A light plastic stand would tip when its arm carries an electrode, so it needs ballast that also anchors the pillar. The electrode pulls down with 3 N, 54 mm from the pillar, with the arm pointing anywhere. Pillar and arm add about 20 N·mm.

Take x and y from the ballast's centre, y rearward, and heights from its underside. The plastic shell over it leaves 126 x 96 mm. The shell's four bosses land at height 8 mm, at (±55, 14) and (±30, 39), and take 2.9 mm screws from below. The pillar stands at (-56, 41) on an M6 x 1 stud 8 mm long. Rubber feet, 10 mm across, sit underneath at (±42, -33) and (±50, 33). Drain holes in the shell, up to 6.5 x 7.1 mm, open above (±54.2, -32.5), and spills must fall clear. It is used indoors near dilute acids. Plan for 1,500 a year.

The worst case is the arm pointing rearward. The electrode then hangs 41 + 54 - 33 = 62 mm outside the rear feet and tips with 3 N x 62 mm = 186 N·mm, or 206 with pillar and arm. A steel plate of 124 x 94 x 8 mm weighs 6.9 N and resists with 6.9 N x 32 mm = 221 N·mm. Aluminium of the same size would give only about 76.

The outline is laser cut from S235. The holes are narrower than the plate is thick, so they are drilled afterwards: four of 3.4 mm for the screws, and one tapped M6 through the full 8 mm for the pillar.

A notch 13 mm deep and 12 mm wide in each side lets the drains fall past the steel. It stops 2 mm short of the front foot, which keeps its whole face on the plate. Corners are rounded to 3 mm. The plate is tumbled to take off burrs, then zinc plated against rust. Dilute acid dissolves zinc, so any that reaches the plate must be rinsed off at once.

CAD program (OpenSCAD, mm):

```openscad
// Weight.

$fn = 96;

WEIGHT = [124, 94, 8];
WEIGHT_R = 3;
WEIGHT_HOLE = 3.4;
WEIGHT_SCREWS = [for (p = [[55, 14], [30, 39]], side = [-1, 1]) [side * p[0], p[1]]];
ROD_AT = [-56, 41];
ROD_FOOT = [6, 1, WEIGHT[2]];
CASE_AT = [0, -42, 22];
CASE_SLOPE = 37;
CATCH_AT = [7, -6.5];  // the shell's catch over each drain, from the front edge of the sloping controller that it holds: up the controller's face, and off it
CATCH_Y = CASE_AT[1] + CATCH_AT[0] * cos(CASE_SLOPE) - CATCH_AT[1] * sin(CASE_SLOPE);

module outline() {
    difference() {
        square([WEIGHT[0], WEIGHT[1]], center = true);
        for (side = [-1, 1])  // clear of the drains
            translate([side * WEIGHT[0] / 2, CATCH_Y])
                square([26, 12], center = true);
    }
}

module plate() {
    difference() {
        // outer corners, then inner corners, rounded
        offset(r = WEIGHT_R) offset(delta = -WEIGHT_R)
            offset(r = -WEIGHT_R) offset(delta = WEIGHT_R)
                outline();
        for (p = WEIGHT_SCREWS)
            translate(p) circle(d = WEIGHT_HOLE);
        translate(ROD_AT) circle(d = ROD_FOOT[0]);
    }
}

linear_extrude(height = WEIGHT[2]) plate();
```
